Short legs carry the chain conveyor on which full pallets wait at a can depalletizer, four legs to a section. Measured from the floor, each leg reaches from a foot plate of 100 x 60 mm, whose top is at 90, to the flat underside of a 100 mm wide cross tube at 280; an M20 levelling screw rises through the plate's middle to 135, and its lock nut, 30 across flats, must stay within reach of a spanner from outside. On some legs a wire cable tray is held by one M4 screw at 225, on the side facing the conveyor's middle; a leg may carry 6 kN on an uneven floor, the hall is dry, and 480 legs are needed a year.

The leg is a 190 mm column that must leave room for a screw and a spanner. A closed tube would hide the lock nut, so I take a channel, 100 x 50 x 4, with its open side outward. The screw stands 30 mm from the outer face of the back. That leaves about 10 mm between nut and back, and at least 28 mm to each flange.

The channel's 100 mm matches both the cross tube and the foot plate, so the welds run along full edges. Its section is 768 mm², and 6 kN gives 8 MPa. The screw stands 16 mm outside the section's centroid, which adds 96 N m of bending, or 19 MPa at the flanges' free edges. Together that is about 27 MPa, against a yield strength of 235. Strength settles nothing here.

It is S235, sawn square from stock and welded in place. Without a hole in the back the cable tray could not be fixed, so one goes through the middle of its width, 135 mm from the lower end, drilled 3.3 mm and tapped M4. The 4 mm wall is just thick enough for that thread. Every leg gets the hole, so there is only one kind.

The part in CadQuery (millimetres):

```python
"""Infeed leg. z = 0 is its lower end, 90 above the floor; its open side, +y, faces outward."""

import cadquery as cq

STRAND_BOTTOM = 330
FOOT_THREAD = 20
FOOT_TOP = 70
INFEED_CROSS_TUBE_H = 50
LEG_SOLE_T = FOOT_THREAD
INFEED_LEG_W = 100
INFEED_LEG_H = 50
INFEED_LEG_WALL = 4
INFEED_LEG_LENGTH = STRAND_BOTTOM - INFEED_CROSS_TUBE_H - FOOT_TOP - LEG_SOLE_T
TRAY_SCREW_Z = 225  # the cable tray's screw, above the floor
TRAY_DRILL = 3.3  # to be tapped M4


def channel_section(w, h, wall):
    """The back lies on the x axis, the legs point to +y."""
    outer = w / 2
    inner = outer - wall
    return cq.Workplane("XY").polyline([
        (-outer, 0),
        (outer, 0),
        (outer, h),
        (inner, h),
        (inner, wall),
        (-inner, wall),
        (-inner, h),
        (-outer, h),
    ]).close()


result = (
    channel_section(INFEED_LEG_W, INFEED_LEG_H, INFEED_LEG_WALL)
    .extrude(INFEED_LEG_LENGTH)
    .faces("<Y")
    .workplane(origin=(0, 0, TRAY_SCREW_Z - FOOT_TOP - LEG_SOLE_T))
    .hole(TRAY_DRILL, INFEED_LEG_WALL)
)
```
